In a front derailleur, this plate pushes the chain inboard off a 52-tooth ring and hangs the cage on its driven link.

Datum: the link's lower pivot axis, which runs fore and aft, at mid-link.

- Link foot: 9.5 mm across, 7.3 mm long, swinging 35°. Its pin is 4.97 mm, stepping to 4 mm at the front.
- Inner plate: chain face 5.4 mm inboard; leave at least 12 mm clear. Its flat tongue, 11 mm wide, lies 7 mm below the datum and reaches 5.8 mm outboard. The two plates join there for good.
- Tail: M4 screw across the cage, 79 mm behind and 52.5 mm below. Its spacer ends 3 mm outboard. The head, 7.2 mm across and 2.4 mm high, must not stand out toward the crank.
- Push: 49 N outboard, 25 mm behind and 27.5 mm below.
- Chain rub, salt, low mass. 50,000 a year.

A rubbing chain calls for hard steel, and the shape suits a press: 1.52 mm S355 strip, blanked and formed, then case-hardened and chromed once joined.

The plate's neck, 11 mm wide, folds over into a bridge that lies on the tongue. In bending it sees 49 N × 21 mm / 4.25 mm³ = 240 MPa, if the tail takes no share. The push, 25 mm behind, also twists it: 3 × 49 N × 25 mm / (11 mm × 1.52² mm²) = 145 MPa of shear. Together that is √(240² + 3 × 145²) = 350 MPa, just under S355's 355 MPa; only the hardening and the tail's share leave a margin.

Two ears rise from the bridge, 8 mm apart, so the 7.3 mm foot keeps 0.35 mm a side for pressing scatter. Their holes are 5.1 and 4.1 mm, to suit the stepped pin. The ears are narrowed to 5.6 mm at the root, so that their reliefs stay clear of the bridge's own fold.

The chain face leaves 12.5 mm. At the tail the plate steps in 3.5 mm, with a 0.6 mm cup, which sinks the screw head 1.7 mm inside the outer face. The lower edge follows the ring, and the nose flares away from the chain. Three windows, rounded on their outboard edges, save about 4 g. Their edges on the chain face are drawn sharp, and must be broken by about 0.3 mm before hardening, so that the chain doesn't catch.

The part in FreeCAD (millimetres):

```python
"""Outer plate. With the bridge and the outer link's ears.

x is forward from mid-link, y inboard from the plate's outer face, z up from the top of the bridge.
The brief's datum, the link's lower pivot axis, lies at y = 8.6, z = 5.5.
"""

import FreeCAD as App
import Part
from FreeCAD import Vector
from math import acos, atan2, cos, hypot, pi, radians, sin, sqrt, tan

SHEET = 1.52  # stock strip
CAGE_W = 15.5  # over both plates
RIVET_AT = (8.6, 5.5)  # (y, z) of the link's lower pivot axis
TAIL_AT, TAIL_R, TAIL_HOLE = (-79, -47), 5.6, 4.5
OUTER_EDGE = [(-81, -42.5), (-76.5, -38), (-68, -31.5), (-49, -19), (-30, -9.2), (-14, -3.8), (0, -3.2), (11, -3.5), (19.5, -6.2),
              (23.4, -12.4), (19.3, -18.2), (11, -19.6), (2, -19.4), (-19.5, -22.8), (-38.5, -28.6), (-57.5, -37.8), (-76, -48.3)]
OUTER_FLAT = [(-95, -30), (-50, 5), (-15, 5), (2, -0.5), (12.5, -4.4), (18.3, -7.4), (20.7, -12), (17.3, -16.6), (10.5, -18.8), (1, -22.5),
              (-25, -38), (-60, -62), (-90, -60)]
FLARE = [(0, 0, 0), (0.6, 0.3, 38), (1.3, 0.95, 43), (2.2, 1.6, 30), (3.3, 2.2, 30), (5, 3.7, 45)]  # run, rise and slope
WINDOWS = [((-42.7, -22.7, 2.6), (-32.6, -18.1, 3.3)), ((-22.2, -14.7, 4.3), (-12, -12.6, 4.5)), ((10.4, -11.3, 4.3), (14, -11.6, 4))]
WINDOW_ROUND = 0.7  # the windows' outboard edges, as tumbled and polished
JOGGLE, JOGGLE_FROM, JOGGLE_R = 3.5, 6.6, 2  # the outer plate steps in round its tail eye
CUP_R, CUP_DEPTH = 3.9, 0.6  # the tail screw's recess
FOLD_R, RELIEF, NECK_R = 1.25, 1.6, 1.5  # S355 folds over 0.8 of its thickness
FOLD = FOLD_R + SHEET
EAR_GAP = 8
NECK = EAR_GAP + 2 * SHEET
NECK_DROP = 0.5  # the neck's fillets end this far below its fold
OUTER_EAR_R = 4.75
EAR_ROOT = 5.6  # the outer ears are waisted, so that their reliefs keep off the bridge's fold
LAP = (FOLD, RIVET_AT[0] + EAR_ROOT / 2)  # y of the lap: the inner plate's tongue backs the bridge past the reliefs, up to the fold
PILOT_AT, PILOT_D = (0, RIVET_AT[0]), 2  # the brazing jig pins both plates here and at the tail
EAR_FOLD = EAR_GAP / 2 - FOLD_R
EAR_HOLES = (5.1, 4.1)  # rear and front, with room for hardening and chrome


def hull(start, end):
    """The convex outline (x, z) round two circles (u, v, radius), through the whole cage."""
    (u, v, r), (p, q, s) = start, end
    along = atan2(q - v, p - u)
    spread = acos((r - s) / hypot(p - u, q - v))

    def rim(circle, way):
        return Vector(circle[0] + circle[2] * cos(way), -CAGE_W, circle[1] + circle[2] * sin(way))

    outline = Part.Wire([
        Part.Arc(rim(start, along + spread), rim(start, along + pi), rim(start, along - spread)).toShape(),
        Part.LineSegment(rim(start, along - spread), rim(end, along - spread)).toShape(),
        Part.Arc(rim(end, along - spread), rim(end, along), rim(end, along + spread)).toShape(),
        Part.LineSegment(rim(end, along + spread), rim(start, along + spread)).toShape(),
    ])
    return Part.Face(outline).extrude(Vector(0, 2 * CAGE_W, 0))


def neck_sides(top):
    """What is cut away either side of a neck whose fold starts at top."""
    low = top - NECK_DROP + NECK_R
    return [hull((x, low, NECK_R), (x, low + 2 * FOLD, NECK_R)) for x in (-NECK / 2 - NECK_R, NECK / 2 + NECK_R)]


def outer_outline():
    """The outer plate's outline, with its neck, tail eye and windows, through the whole cage."""
    points = [Vector(x, 0, z) for x, z in OUTER_EDGE[::-1]]
    edge = Part.BSplineCurve()
    edge.interpolate(points)
    tail = Part.makePolygon([points[-1], Vector(TAIL_AT[0], 0, TAIL_AT[1]), points[0]])
    half = Part.Face(Part.Wire([edge.toShape()] + tail.Edges)).extrude(Vector(0, -CAGE_W, 0))
    outline = half.fuse(half.mirror(Vector(0, 0, 0), Vector(0, 1, 0)))

    neck = Part.makeBox(NECK + 2 * NECK_R, 2 * CAGE_W, 2 * NECK_R, Vector(-NECK / 2 - NECK_R, -CAGE_W, -FOLD - 2 * NECK_R))
    outline = outline.fuse(neck).cut(neck_sides(-FOLD))

    tail_base = Vector(TAIL_AT[0], -CAGE_W, TAIL_AT[1])
    outline = outline.fuse(Part.makeCylinder(TAIL_R, 2 * CAGE_W, tail_base, Vector(0, 1, 0)))
    outline = outline.cut(Part.makeCylinder(TAIL_HOLE / 2, 2 * CAGE_W, tail_base, Vector(0, 1, 0)))
    for ends in WINDOWS:
        outline = outline.cut(hull(*ends))
    return outline


def ear(r, root, reach, hole):
    """An ear folded up from a sheet that lies under z = 0 and ends at x = 0."""
    waist = reach - sqrt(r**2 - (root / 2) ** 2)
    section = Part.makePolygon([
        Vector(FOLD_R, -root / 2, FOLD_R),
        Vector(FOLD, -root / 2, FOLD_R),
        Vector(FOLD, root / 2, FOLD_R),
        Vector(FOLD_R, root / 2, FOLD_R),
        Vector(FOLD_R, -root / 2, FOLD_R),
    ])
    fold = Part.Face(section).revolve(Vector(0, 0, FOLD_R), Vector(0, 1, 0), 90)

    left, right = Vector(FOLD_R, -root / 2, waist), Vector(FOLD_R, root / 2, waist)
    sides = Part.makePolygon([right, Vector(FOLD_R, root / 2, FOLD_R), Vector(FOLD_R, -root / 2, FOLD_R), left])
    tip = Part.Arc(left, Vector(FOLD_R, 0, reach + r), right).toShape()
    blade = Part.Face(Part.Wire(sides.Edges + [tip])).extrude(Vector(SHEET, 0, 0))
    blade = blade.cut(Part.makeCylinder(hole / 2, SHEET, Vector(FOLD_R, 0, reach), Vector(1, 0, 0)))
    return blade.fuse(fold)


def pan(flat, y, way, grown):
    """The form that flares a plate: its floor at y, its rim rising toward way. Grown by the sheet, it is the plate's other face."""
    count = 120
    curve = Part.BSplineCurve()
    curve.interpolate(Points=[Vector(x, y, z) for x, z in flat], PeriodicFlag=True)
    edge = curve.toShape()
    spots = []
    for k in range(count):
        u = edge.getParameterByLength(edge.Length * k / count)
        spots.append((edge.valueAt(u), edge.tangentAt(u).cross(Vector(0, 1, 0))))

    rings = []
    for run, rise, slope in FLARE:
        out_by = run + grown * sin(radians(slope))
        up = Vector(0, way * (rise - grown * cos(radians(slope))), 0)
        ring = Part.BSplineCurve()
        ring.interpolate(
            Points=[p + out * out_by + up for p, out in spots],
            PeriodicFlag=True,
            Parameters=[float(k) for k in range(count + 1)],
        )
        rings.append(Part.Wire([ring.toShape()]))
    return Part.makeLoft(rings, True, False, False, 8)


def outer_form(grown):
    """The form of the outer plate: its flared pan and the joggle and cup round its tail eye."""
    lean, floor = grown * tan(pi / 8), JOGGLE + CUP_DEPTH
    # the joggle's slope is at 45 degrees, with a round at its top and its foot
    top_x, top_y = JOGGLE_FROM + lean, JOGGLE + grown
    foot_x, foot_y = JOGGLE_FROM + JOGGLE + lean, grown
    top_r, foot_r = JOGGLE_R + grown, JOGGLE_R + SHEET - grown
    top_run = top_r * tan(pi / 8)
    foot_run = foot_r * tan(pi / 8)
    slope = cos(pi / 4)
    end = JOGGLE_FROM + 2 * JOGGLE
    top = [
        Vector(top_x - top_run, top_y, 0),
        Vector(top_x - top_run + top_r * sin(pi / 8), top_y - top_r * (1 - cos(pi / 8)), 0),
        Vector(top_x + top_run * slope, top_y - top_run * slope, 0),
    ]
    foot = [
        Vector(foot_x - foot_run * slope, foot_y + foot_run * slope, 0),
        Vector(foot_x + foot_run - foot_r * sin(pi / 8), foot_y + foot_r * (1 - cos(pi / 8)), 0),
        Vector(foot_x + foot_run, foot_y, 0),
    ]
    rest = Part.makePolygon([
        foot[-1],
        Vector(end + lean, grown, 0),
        Vector(end, -1, 0),
        Vector(0, -1, 0),
        Vector(0, floor + grown, 0),
        Vector(CUP_R + lean, floor + grown, 0),
        Vector(CUP_R + CUP_DEPTH + lean, top_y, 0),
        top[0],
    ])
    profile = Part.Wire(rest.Edges + [
        Part.Arc(*top).toShape(),
        Part.LineSegment(top[-1], foot[0]).toShape(),
        Part.Arc(*foot).toShape(),
    ])
    joggle = Part.Face(profile).revolve(Vector(0, 0, 0), Vector(0, 1, 0), 360)
    joggle = joggle.translated(Vector(TAIL_AT[0], 0, TAIL_AT[1]))
    return joggle.fuse(pan(OUTER_FLAT, 0, -1, grown))


def shelf(reach):
    """The neck, folded over from the plate; its top lies at z = 0 and ends at y = reach."""
    width = NECK + 2 * NECK_R
    bend = cos(pi / 4)

    def at(y, z):
        return Vector(-width / 2, y, z)

    profile = Part.Wire([
        Part.LineSegment(at(reach, 0), at(FOLD, 0)).toShape(),
        Part.Arc(at(FOLD, 0), at(FOLD - FOLD * bend, -FOLD + FOLD * bend), at(0, -FOLD)).toShape(),
        Part.LineSegment(at(0, -FOLD), at(SHEET, -FOLD)).toShape(),
        Part.Arc(at(SHEET, -FOLD), at(FOLD - FOLD_R * bend, -FOLD + FOLD_R * bend), at(FOLD, -SHEET)).toShape(),
        Part.LineSegment(at(FOLD, -SHEET), at(reach, -SHEET)).toShape(),
        Part.LineSegment(at(reach, -SHEET), at(reach, 0)).toShape(),
    ])
    pilot = Part.makeCylinder(PILOT_D / 2, FOLD, Vector(PILOT_AT[0], PILOT_AT[1], -FOLD))
    return Part.Face(profile).extrude(Vector(width, 0, 0)).cut(neck_sides(-FOLD)).cut(pilot)


def ear_relief():
    """What is cut from the shelf for an ear that folds at x = 0, with a round-ended relief either side of its root."""
    root = EAR_ROOT / 2
    near = Part.makePolygon([
        Vector(RELIEF / 2, -root, 0),
        Vector(0, -root, 0),
        Vector(0, root, 0),
        Vector(RELIEF / 2, root, 0),
    ])
    far = Part.makePolygon([
        Vector(RELIEF / 2, root + RELIEF, 0),
        Vector(NECK, root + RELIEF, 0),
        Vector(NECK, -root - RELIEF, 0),
        Vector(RELIEF / 2, -root - RELIEF, 0),
    ])
    left = Part.Arc(Vector(RELIEF / 2, root, 0), Vector(0, root + RELIEF / 2, 0), Vector(RELIEF / 2, root + RELIEF, 0))
    right = Part.Arc(Vector(RELIEF / 2, -root - RELIEF, 0), Vector(0, -root - RELIEF / 2, 0), Vector(RELIEF / 2, -root, 0))
    outline = Part.Wire(near.Edges + [left.toShape()] + far.Edges + [right.toShape()])
    return Part.Face(outline).extrude(Vector(0, 0, -FOLD))


plate = outer_outline().common(outer_form(SHEET)).cut(outer_form(0)).removeSplitter()
level = [f for f in plate.Faces if isinstance(f.Surface, Part.Plane) and abs(f.Surface.Axis.y) > 0.999]
face = min(level, key=lambda f: f.CenterOfMass.y)
windows = [wire for wire in face.Wires if not wire.isSame(face.OuterWire)]
plate = plate.makeFillet(WINDOW_ROUND, [edge for window in windows for edge in window.Edges])
plate = plate.fuse(shelf(LAP[1]))
for turn, hole in zip((180, 0), EAR_HOLES):
    fold = App.Placement(Vector(0, RIVET_AT[0], 0), App.Rotation(Vector(0, 0, 1), turn))
    fold = fold * App.Placement(Vector(EAR_FOLD, 0, 0), App.Rotation())
    relief = ear_relief()
    relief.Placement = fold
    folded_ear = ear(OUTER_EAR_R, EAR_ROOT, RIVET_AT[1], hole)
    folded_ear.Placement = fold
    plate = plate.cut(relief).fuse(folded_ear)

result = plate.removeSplitter()
Part.show(result)
```
